A control wire of 1.2 mm hooks into a servo arm by a bent leg, and something must stop that leg from dropping out in flight. Take the wire's axis as z 0 and its leg, which stands up to z 5.7, as x 0. The arm lies over the wire from z 1.3 and is 1.3 mm thick on some servos and 1.5 on others; one design has to serve both. Above the arm's hole at least 7 mm are free; on one of the three servos the case begins there, and its round boss, 11.5 mm across about the output shaft, comes down to z 5.8. That shaft stands 10.5 mm from the leg. The arm swings up to 29 degrees each way against the wire. The servo's force runs along the wire, so only shaking and small side forces work the leg loose. It is fitted by hand through a hatch, without tools. With three on each glider, we need 30,000 a year.

The leg can't leave if the arm is trapped between the wire below and something fixed to the wire above. So the keeper slips over the leg with a 1.4 mm hole, then swings sideways until its jaws snap onto the wire. It turns with the wire, and the arm stays free.

A boss 3.2 mm across ends at z 3.0, which leaves 0.2 mm over the thicker arm and 0.4 over the thinner. A plate 1.8 mm thick carries it and reaches z 6.4, well under the flat of the servo's case. That is 0.6 mm higher than the end of the case's boss, but the plate passes beside the boss with 2 mm to spare, even at 29 degrees.

The jaws grip 5 mm of wire, starting 6 mm from the leg. Their throat is 0.6 mm high, so each jaw springs 0.3 mm. A slit 3.2 mm deep behind the seat makes the jaws long enough to do that at about 3% strain, which moulded nylon bears.

The model, in FreeCAD:

```python
"""Keeper. Its boss stands on the servo arm and takes the wire's leg at the origin; it swings about that leg until its jaws close above and below the wire."""

import math

import FreeCAD as App
import Part
from FreeCAD import Vector

PLAY = 0.1  # a side, where one moulding slides into another
MICRO = dict(arm_t=1.5)
ROD_BEND = 1.2
ROD_HOLE = 1.3
KEEPER = dict(clip=(6, 11), width=3.6, plate=(4.6, 6.4), jaw=0.9, reach=3.2, back=1.2, lip=1.6, throat=0.6, slit=1.1)


def block(x, y, z):
    """A box between two x, two y and two z."""
    return Part.makeBox(x[1] - x[0], y[1] - y[0], z[1] - z[0], Vector(x[0], y[0], z[0]))


def rod(start, end, d):
    run = Vector(*end) - Vector(*start)
    return Part.makeCylinder(d / 2, run.Length, Vector(*start), run)


def plan_prism(points, z, radii):
    """A plan view (x, y) drawn from z[0] to z[1]; radii rounds each corner by its own."""
    corners = [Vector(x, y, z[0]) for x, y in points]
    prism = Part.Face(Part.makePolygon(corners + corners[:1])).extrude(Vector(0, 0, z[1] - z[0]))
    for (x, y), r in zip(points, radii):
        if r:
            middle = Vector(x, y, (z[0] + z[1]) / 2)
            prism = prism.makeFillet(r, [e for e in prism.Edges if e.CenterOfMass.distanceToPoint(middle) < 1e-4])
    return prism


def both_sides(half):
    return half + [(x, -y) for x, y in reversed(half)]


def keeper_jaws():
    """The seat, throat and slit by which the keeper snaps sideways onto the wire, along x."""
    throat, half, reach, lip = KEEPER["throat"] / 2, KEEPER["slit"] / 2, KEEPER["reach"], KEEPER["lip"]
    seat = ROD_HOLE / 2
    # where the round seat meets the slit and the throat
    inner, outer = -math.sqrt(seat**2 - half**2), math.sqrt(seat**2 - throat**2)

    def at(y, z):
        return Vector(KEEPER["clip"][0], y, z)

    slit = Part.makePolygon([at(y, z) for y, z in both_sides([(inner, half), (-reach, half)])])
    below = Part.Arc(at(inner, -half), at(0, -seat), at(outer, -throat)).toShape()
    mouth = Part.makePolygon([at(y, z) for y, z in both_sides([(outer, -throat), (0.9, -throat), (lip, -0.8), (lip + 1, -0.8)])])
    above = Part.Arc(at(outer, throat), at(0, seat), at(inner, half)).toShape()
    return Part.Face(Part.Wire(slit.Edges + [below] + mouth.Edges + [above]))


(low, top), (front, rear), half = KEEPER["plate"], KEEPER["clip"], KEEPER["width"] / 2
back, jaws = -KEEPER["reach"] - KEEPER["back"], KEEPER["slit"] / 2 + KEEPER["jaw"]

plan = [(-half, half), (-half, -half), (front, back), (rear, back), (rear, -KEEPER["reach"]), (half, half)]
keeper = plan_prism(plan, (low, top), (half - PLAY, half - PLAY, 0, 0, 0, 2))
keeper = keeper.multiFuse([
    rod((0, 0, ROD_BEND + MICRO["arm_t"] + 3 * PLAY), (0, 0, low), KEEPER["width"] - 4 * PLAY),
    block(KEEPER["clip"], (back, -KEEPER["reach"]), (-jaws, low)),
    block(KEEPER["clip"], (back, KEEPER["lip"]), (-jaws, jaws)),
]).removeSplitter()
keeper = keeper.cut(keeper_jaws().extrude(Vector(10, 0, 0)))
keeper = keeper.cut(rod((0, 0, 0), (0, 0, top), ROD_HOLE + PLAY))

result = keeper.Solids[0]
Part.show(result)
```
